An air cylinder of 16 mm bore stands above a vertical head plate and pushes a bar up and down in front of it. Design its mount; 150 a year.

Measure from the plate's front face and top edge. The cylinder's axis is 18 mm ahead, and its shoulder, 25 mm across, sits 50 mm above the edge. Below the shoulder is an M16 x 1.5 nose, 18 mm long, which takes a 5 mm nut, 19 mm across flats. The plate has two M4 threads, 11 mm either side of the axis and 9 mm below the edge. A guide rail on the plate ends 18 mm below the edge. The bar travels 13 to 23 mm ahead of the plate, and rises to 32 mm above the edge; round the rod its top has a notch 28 mm wide and 8 mm deep, on whose floor lies the rod's 3 mm nut. At 6 bar the cylinder pushes with 120 N. It has to be lined up with the rail at assembly.

The cylinder stands above the plate and ahead of it, so the mount is an L, milled in one piece from 6061 aluminium and 34 mm wide.

The shelf is 8 mm thick and 31 mm deep, which carries the whole 25 mm shoulder. With the 5 mm nut that uses 13 of the nose's 18 mm. The nut's underside is then 37 mm above the plate's edge, 5 mm clear of the bar at its highest. The nose itself ends at 32 mm, level with the bar's top, but it stands over the notch and clears the rod's nut there by 5 mm. The 16.6 mm hole lets the cylinder shift 0.3 mm each way, to line up with the rail before the nut is tightened. The nut's corners swing 11 mm from the axis and the leg stands 12 mm off, which leaves 0.7 mm at the full shift; an ordinary M16 nut, 24 mm across flats, would not turn.

The leg hangs 67 mm, so it overlaps the plate by 17 mm and stops 1 mm above the rail. Its thickness is set by the passing bar: 6 mm and a 4 mm screw head make 10 mm, which leaves 3 mm. In bending it sees 120 x 15 = 1,800 N mm. Across the two 4.5 mm screw holes 25 mm of width remains, with a modulus of 25 x 6² / 6 = 150 mm³, which makes 12 MPa.

CAD program (build123d, mm):

```python
"""Cylinder bracket.

x to the right, y up from the top of the shelf (50 above the plate's top edge), z forward from the plate's front face.
So UP in this program points forward on the machine, and FRONT points down.
BRACKET_TOP and the height in BRACKET_SCREW count from the plate's lower edge, 239 below its top edge.
"""

from build123d import *

CLEAR = {3: 3.4, 4: 4.5, 5: 5.5, 6: 6.6, 8: 9}
CBORE = {3: 6.2, 4: 7.6, 5: 9.5}
LEAD_IN = 0.3
RIGHT = (1, 0, 0)
BACK = (0, 1, 0)
FRONT = (0, -1, 0)
UP = (0, 0, 1)
CUT = Mode.SUBTRACT


def both(half, about=0):
    return (about - half, about + half)


def grid(xs, ys, zs):
    """All points that these coordinates give; each is a number or several."""
    xs, ys, zs = (v if isinstance(v, (tuple, list)) else (v,) for v in (xs, ys, zs))
    return [(x, y, z) for x in xs for y in ys for z in zs]


MGN12 = dict(w=12, h=8, pitch=25, m=3, seat=3.5, block=(27, 13, 3, 45.4), holes=(20, 20), block_m=3, deep=3.5)
CROSS_T = 10
CROSS_BACK = MGN12["block"][1]
ROD_Z = CROSS_BACK + CROSS_T / 2
BRACKET_W, BRACKET_T, BRACKET_H, BRACKET_TOP, SHELF_T, BRACKET_SCREW = 34, 6, 67, 289, 8, (11, 230)
BRACKET_FRONT = ROD_Z + 13
PLANES = {"X": Plane.YZ, "Y": Plane.XZ, "Z": Plane.XY}
AXES = {"X": Vector(RIGHT), "Y": Vector(BACK), "Z": Vector(UP)}


def span(size):
    """From and to; a single number is a width about 0."""
    return tuple(sorted(size)) if isinstance(size, tuple) else both(size / 2)


def outline(corners):
    """A sketch through the corners; a third figure rounds that corner."""
    with BuildSketch(mode=Mode.PRIVATE) as sketch:
        Polygon(*[c[:2] for c in corners], align=None)
        for u, v, radius in (c for c in corners if len(c) == 3 and c[2]):
            fillet(sketch.vertices().sort_by_distance((u, v, 0))[0], radius)
    return sketch.sketch


def prism(axis, along, section, mode=Mode.ADD):
    """Extrudes corners or a sketch along an axis: (y, z) along X, (x, z) along Y, (x, y) along Z."""
    start, end = span(along)
    sketch = outline(section) if isinstance(section, list) else section
    extrude(Pos(AXES[axis] * start) * (PLANES[axis] * sketch), end - start, dir=AXES[axis], mode=mode)


def pins(points, way, d, length, mode=Mode.ADD):
    with Locations(*[Plane(p, z_dir=way) for p in points]):
        Cylinder(d / 2, length, align=(Align.CENTER, Align.CENTER, Align.MIN), mode=mode)


def drilled(points, way, d, depth):
    pins(points, way, d, depth, CUT)


def seat(point, way, d, depth):
    """A fitting bore with its lead-in."""
    drilled([point], way, d, depth)
    with Locations(Plane(point, z_dir=way)):
        Cone(d / 2 + LEAD_IN, d / 2, LEAD_IN, align=(Align.CENTER, Align.CENTER, Align.MIN), mode=CUT)


def cleared(points, way, m, depth, sunk=0):
    """Clearance holes, counterbored if sunk."""
    drilled(points, way, CLEAR[m], depth)
    if sunk:
        drilled(points, way, CBORE[m], sunk)


with BuildPart() as bracket:
    prism("X", BRACKET_W, [(-BRACKET_H, 0), (0, 0), (0, BRACKET_FRONT), (-SHELF_T, BRACKET_FRONT), (-SHELF_T, BRACKET_T), (-BRACKET_H, BRACKET_T)])
    seat((0, 0, ROD_Z), FRONT, 16.6, SHELF_T)  # ISO 6432 nose, M16 x 1.5, with room to be set in line with the rail
    cleared(grid(both(BRACKET_SCREW[0]), BRACKET_SCREW[1] - BRACKET_TOP, 0), UP, 4, BRACKET_T)

result = bracket.part
```
